Rain must stay out of a drone's electrical deck, and this cover closes it from above; 50 are needed a year. The datum is the deck's centre at the axis height of two 50 mm tubes, which run out fore and aft at y ±60; the nose is toward -x. An octagonal roof plate, 638 across with corners cut by 108, has its top at 47 and carries 1 mm of sealing foam, which also hugs the sockets at its sides; the floor plate's top is at -32. The roof plate is open under the aerials' nuts and the plug bracket's screws, and from x 240 to its rear edge it has a notch 200 wide, in which a mast 56 wide stands. M5 screws stand at (±192, ±258).

A battery 335 long and 382 wide, with handles fore and aft, drops onto the roof plate's middle, and water there must run off to the rear. Sockets 60 x 20 float by 1.5 at (0, ±305). Brackets 20 thick leave the sides at x ±176, up to 36 high. Aerials with M8 studs stand at (55, 272) and (-55, -272), a plug bracket with M4 screws 50 apart and a lead between them at (278, -172), and a 12 mm service port in front at y -150, height 15.

Fifty large, shallow covers a year suit vacuum forming: one raised tool, 3 mm ASA sheet that stands sunlight, and a router for the openings. The skirt is 660 across at its rim and leans in by 3 degrees so that it leaves the tool. It ends 6 above the floor plate, which leaves a gap for water and air.

The well is 410 x 392. That gives the battery 5 on each flank and about 37 fore and aft, where the handles are. Its floor is the roof plate itself. A channel 200 wide runs from it through the rear skirt, so water and both tubes leave by the same opening. The roof plate's notch leaves the channel without a floor for the last 79: there rain and the well's water drop into the deck, where a clamp 212 long stands on the floor plate across their way to its rear edge. So the deck's rear end is not kept dry, and the need is missed. The cover can stay, but the roof plate must fill its notch and run out through the skirt within the channel, open only for the mast and its lead, with foam round both.

In front, a notch 174 wide clears the tubes by 2. The side notches are 23 wide for the 20 mm brackets. The socket openings, 70 x 26, leave 5 and 3 a side, more than the sockets' float. Round holes take the screws, aerials, lead and service port.

The part in build123d (millimetres):

```python
"""Deck cover."""

import math
from functools import cache
from build123d import *

CROSS_Y = 60
TUBE_D = 50
DECK_SIDE, DECK_CUT, DECK_CORNER = 660, 110, 12
CEILING_Z = 44
PLATE_T = 3
DECK_Z = CEILING_Z + PLATE_T
COVER_T, COVER_RIM_Z, COVER_DRAFT, COVER_EDGE = 3, -26, 3, 4
COVER_SEAL_T = 1
COVER_Z = DECK_Z + COVER_SEAL_T + COVER_T
WELL = (410, 392)
WELL_CUT = 20
WELL_CORNER = 9
REAR_NOTCH = 200
BEAM_X = 192
BEAM_T = 12
COVER_SCREW_Y = 258
AERIAL_AT = (55, 272)
ARMING_AT = (278, -172)
ARMING_PITCH = 50
SERVICE_AT = (-150, 15)
SERVICE_BARREL = (12, 7)
SOCKET = (60, 20, 43)
SIDE_SOCKET_Y = 305
TOP_SOCKET_AT = (0, -153)
GUIDE_T = 20
GUIDE_TONGUE = (282, -24, 36)
X, Y, Z = Vector(1, 0, 0), Vector(0, 1, 0), Vector(0, 0, 1)
UP, DOWN = (Align.CENTER, Align.CENTER, Align.MIN), (Align.CENTER, Align.CENTER, Align.MAX)
SIDES = (1, -1)
CORNERS = ((1, 1), (-1, 1), (-1, -1), (1, -1))


def facing(point, way):
    return Location(Plane(Vector(point), z_dir=way))


def hole(points, out, d, depth, lead=0):
    """Holes from the face that looks along out, with a lead-in."""
    with Locations(*[facing(p, out) for p in points]):
        Cylinder(d / 2, depth, align=DOWN, mode=Mode.SUBTRACT)
        if lead:
            Cone(d / 2 - lead, d / 2 + lead, 2 * lead, align=DOWN, mode=Mode.SUBTRACT)


def outline(*corners):
    """A face through (x, y) corners, or (x, y, radius) where they are rounded."""
    face = Face(Wire.make_polygon([c[:2] for c in corners]))
    for x, y, radius in (c for c in corners if len(c) > 2):
        face = face.fillet_2d(radius, [face.vertices().sort_by_distance((x, y, 0))[0]])
    return face if face.normal_at().Z > 0 else -face


def mirrored(*half):
    """Corners on the right, and the same on the left."""
    return [*half, *((-c[0], *c[1:]) for c in reversed(half))]


def both_halves(*half):
    """A face through corners at +y, and the same at -y."""
    return outline(*half, *[(x, -y, *r) for x, y, *r in reversed(half)])


def octagon(side, cut, radius):
    a, b = side / 2, side / 2 - cut
    return outline(*mirrored((b, -a, radius), (a, -b, radius), (a, b, radius), (b, a, radius)))


def pair(at, pitch, z=0):
    return [(at[0] + s * pitch / 2, at[1], z) for s in SIDES]


def four(at, size, z=0):
    return [(at[0] + a * size[0] / 2, at[1] + b * size[1] / 2, z) for a, b in CORNERS]


def lifted(points, z):
    return [(p[0], p[1], z) for p in points]


COVER_SCREWS = four((0, 0), (2 * BEAM_X, 2 * COVER_SCREW_Y))
SOCKETS = [(0, -SIDE_SOCKET_Y), (0, SIDE_SOCKET_Y), TOP_SOCKET_AT]
AERIALS = [(s * AERIAL_AT[0], s * AERIAL_AT[1], 0) for s in SIDES]
TUBE_NOTCH, GUIDE_NOTCH = (2 * CROSS_Y + TUBE_D + 4, TUBE_D / 2 + 2 - COVER_RIM_Z), (GUIDE_T + 3, GUIDE_TONGUE[2] + 2 - COVER_RIM_Z)  # in the cover's skirt
COVER_HOLES = {4.5: pair(ARMING_AT, ARMING_PITCH), 6: COVER_SCREWS, 9: AERIALS + [ARMING_AT]}


def cover_form(wall, foot=0):
    """The deck cover's outside, or less its wall the tool that it is formed on; z = 0 is its rim."""
    height = COVER_Z - COVER_RIM_Z - wall
    draft, cut = height * math.tan(math.radians(COVER_DRAFT)), 2 - math.sqrt(2)
    with BuildPart() as form:
        loft([Pos(0, 0, z) * octagon(DECK_SIDE - 2 * less, DECK_CUT - cut * less, DECK_CORNER + 4 - less) for z, less in ((foot, wall + draft * foot / height), (height, wall + draft))], ruled=True)
        fillet(form.edges().group_by(Axis.Z)[-1], COVER_EDGE + COVER_T - wall)
    return form.part


def service_seat():
    """On the cover's front skirt."""
    y, z = SERVICE_AT[0], SERVICE_AT[1] - COVER_RIM_Z
    return Plane((z * math.tan(math.radians(COVER_DRAFT)) - DECK_SIDE / 2, y, z), x_dir=Y, z_dir=-X.rotate(Axis.Y, COVER_DRAFT))


def well():
    """The cover's opening round the top battery, open to the rear."""
    w, d = WELL[0] / 2, WELL[1] / 2
    return both_halves((DECK_SIDE, REAR_NOTCH / 2), (w, REAR_NOTCH / 2, WELL_CORNER), (w, d - WELL_CUT, WELL_CORNER), (w - WELL_CUT, d, WELL_CORNER),
                       (WELL_CUT - w, d, WELL_CORNER), (-w, d - WELL_CUT, WELL_CORNER))


@cache
def make_deck_cover():
    height = COVER_Z - COVER_RIM_Z
    with BuildPart() as cover:
        add(cover_form(0))
        add(cover_form(COVER_T), mode=Mode.SUBTRACT)
        extrude(well(), height, mode=Mode.SUBTRACT)
        with Locations((-DECK_SIDE / 2, 0, 0)):
            Box(30, *TUBE_NOTCH, align=UP, mode=Mode.SUBTRACT)
        with GridLocations(2 * GUIDE_X + GUIDE_T, DECK_SIDE, 2, 2):
            Box(GUIDE_NOTCH[0], 30, GUIDE_NOTCH[1], align=UP, mode=Mode.SUBTRACT)
        with BuildSketch(Plane.XY.offset(height)):
            with Locations(*SOCKETS[:2]):
                RectangleRounded(SOCKET[0] + 10, SOCKET[1] + 6, WELL_CORNER)
        extrude(amount=-COVER_T - 1, mode=Mode.SUBTRACT)
        for d, points in COVER_HOLES.items():
            hole(lifted(points, height), Z, d, COVER_T + 1)
        seat = service_seat()
        hole([seat.origin], seat.z_dir, SERVICE_BARREL[0] + 0.5, COVER_T + 1)
    return cover.part


GUIDE_X = BEAM_X - BEAM_T / 2 - GUIDE_T

result = make_deck_cover()
```
